The side brush of a robot vacuum turns at 150 rpm and runs into chair legs, sills and cables. This part joins its hard hub to three bristle tufts and has to give way when they catch. Heights are from the floor, on the brush's axis.
- Hub: 9.4 mm across, from 6 to 12.2 mm high, with three keys at 60, 180 and 300 degrees that reach to 6.5 mm radius, 7.9 to 10.3 mm high. Its end faces must stay free.
- Tufts: nylon, round roots of 2.8 mm, three at equal angles. Their tips sweep a radius of 52 mm and must press lightly on the floor.
- Room: a conical dish in the base, 39 mm wide at 9 mm high and 18.4 mm wide at 13.4 mm, with a washer under its top down to 12.2 mm.
- Torque: 0.06 N m when jammed.
- Yearly: 100,000.

Arms that give way call for a soft TPE, moulded over the hub and the tuft roots in one shot, so nothing has to be glued or clipped.

The ring round the hub is 16 mm across at the top and a little fuller at mid-height. That leaves about 3 mm of TPE round the core and encloses the keys, which carry the torque. The mould shuts on the hub's end faces, so they stay clean.

Three short arms, 4.7 mm thick at the ring, slope down by 14 degrees. From there a straight tuft would end about 2 mm below the floor at 52 mm radius, so the bristles bend and press on it. The slope also takes the arms away from the dish. Each arm ends 13 mm out and grips 4.5 mm of the root, with 0.8 mm of TPE round it at the tip. How hard a tuft can be pulled before it leaves the arm has to be tested.

CAD program (OpenSCAD, mm):

```openscad
// Brush arms. Soft arms, raked toward the floor and moulded over the hub and the roots of the tufts.

$fn = 96;

DRAFT = 1.0;
TUFT_ROOT = 2.8;
TUFT_Z = 9.1;
TUFT_START = 8.5;
ARM_END = 13;
ARM_D = 4.8;
HUB_D = 16;
RAKE = 14;
HUB_TOP = 12.2;
HUB_BOTTOM = 6;
HUB_CORE = 9.4;
eps = 0.01;

function lean(height, draft) = abs(height) * tan(draft);

module on_arms() {
    for (k = [0:2])
        rotate([0, 0, 120 * k])
            translate([HUB_D / 2, 0, TUFT_Z])
                rotate([0, 90 + RAKE, 0])
                    translate([0, 0, -HUB_D / 2])
                        children();
}

// The ring around the hub, drafted both ways from the height of the tufts.
module ring() {
    rotate_extrude()
        polygon([
            [HUB_CORE / 2, HUB_BOTTOM],
            [(HUB_D - 1) / 2, HUB_BOTTOM],
            [HUB_D / 2 + lean(HUB_TOP - TUFT_Z, 6), TUFT_Z],
            [HUB_D / 2, HUB_TOP],
            [HUB_CORE / 2, HUB_TOP],
            [HUB_CORE / 2 + lean(HUB_TOP - TUFT_Z, DRAFT), TUFT_Z]
        ]);
}

// Three keys carry the torque into the arms.
module keys() {
    for (a = [60, 180, 300])
        rotate([0, 0, a])
            translate([5, 0, TUFT_Z])
                cube([2.6, 3, 2.4], center = true);
}

difference() {
    union() {
        ring();
        on_arms()
            translate([0, 0, 6])
                cylinder(h = ARM_END - 6, d1 = ARM_D, d2 = ARM_D - 0.4);
    }
    on_arms()
        translate([0, 0, TUFT_START])
            cylinder(h = ARM_END - TUFT_START + eps, d = TUFT_ROOT);
    keys();
}
```
